The control box of an outdoor robot is 280 x 350 mm outside, with 2 mm walls of 5052 aluminium whose front and rear run 4 mm past the sides, and needs a sealing face round its open top for a flat lid of 312 x 382 mm on a soft foam gasket. Sixteen M4 threaded stops with a 7.1 mm shank hold the lid 2 mm above that face; measured from the box's centre they stand at x ±149 with y ±50 and ±150, and at y ±184 with x ±42 and ±126. Rain and hose splash reach the joint, the only load is the gasket's push between screws up to 100 mm apart, and we need 100 a year.

The face must stay flat between screws and have no path for water past them. I cut it by laser as one closed ring from 4 mm 5052-H32, the walls' own alloy, so that it welds to them. Four strips would put a joint across the seal at each corner.

At twice the walls' thickness the ring is eight times as stiff as wall sheet of the same width, and it gives the pressed-in stops 4 mm to grip. The opening is 276 x 346 mm, flush with the inner faces of the walls. Outside it is 314 x 384 mm with 17 mm corners, 1 mm past the lid all round.

All sixteen holes lie outside the walls. That leaves 7.4 mm of unbroken land between each hole and the opening, so a leak at a screw stays outside the box. The holes are drilled after cutting, because the stops need a true 7.1 mm bore. Their centres stand 8 mm from the ring's outer edge, about what pressed-in stops of this size want. A ring cut flush with the lid would leave them only 7 mm, so pressing could bulge the edge and weaken the stops' hold.

CAD program (FreeCAD, mm):

```python
"""Box rim. One unbroken land for the gasket; the lid's screws lie outside the walls."""

import FreeCAD as App
import Part
from FreeCAD import Vector

BOX_X = (440, 720)
BOX_W = 350
BOX_T = 2
BOX_RIM = 17  # 1 mm past the lid, so that the stops stand 8 mm from the edge
BOX_RIM_T = 4
BOX_L = BOX_X[1] - BOX_X[0]
CLINCH_HOLES = {3: 4.2, 4: 5.4, "stop": 7.1}


def corners(x, y):
    return [(-x, -y), (x, -y), (x, y), (-x, y)]


LID_SCREWS = [p for y in (50, 150) for p in corners(BOX_L / 2 + 9, y)] + [p for x in (42, 126) for p in corners(x, BOX_W / 2 + 9)]


def rounds(d, z0, z1, at=((0, 0),)):
    """Round bosses from z0 to z1."""
    return [Part.makeCylinder(d / 2, z1 - z0, Vector(x, y, z0)) for x, y in at]


def block(x, y, z, r):
    """A block between pairs of coordinates (one number: that wide about the middle), its upright edges rounded by r."""
    (x0, x1), (y0, y1), (z0, z1) = [v if isinstance(v, tuple) else (-v / 2, v / 2) for v in (x, y, z)]
    box = Part.makeBox(x1 - x0, y1 - y0, z1 - z0, Vector(x0, y0, z0))
    upright = [e for e in box.Edges if e.BoundBox.ZLength > (z1 - z0) / 2]
    return box.makeFillet(r, upright)


rim = block(BOX_L + 2 * BOX_RIM, BOX_W + 2 * BOX_RIM, (0, BOX_RIM_T), BOX_RIM)
rim = rim.cut(block(BOX_L - 2 * BOX_T, BOX_W - 2 * BOX_T, (0, BOX_RIM_T), 4))
rim = rim.cut(rounds(CLINCH_HOLES["stop"], 0, BOX_RIM_T, LID_SCREWS))

result = rim
Part.show(result)
```
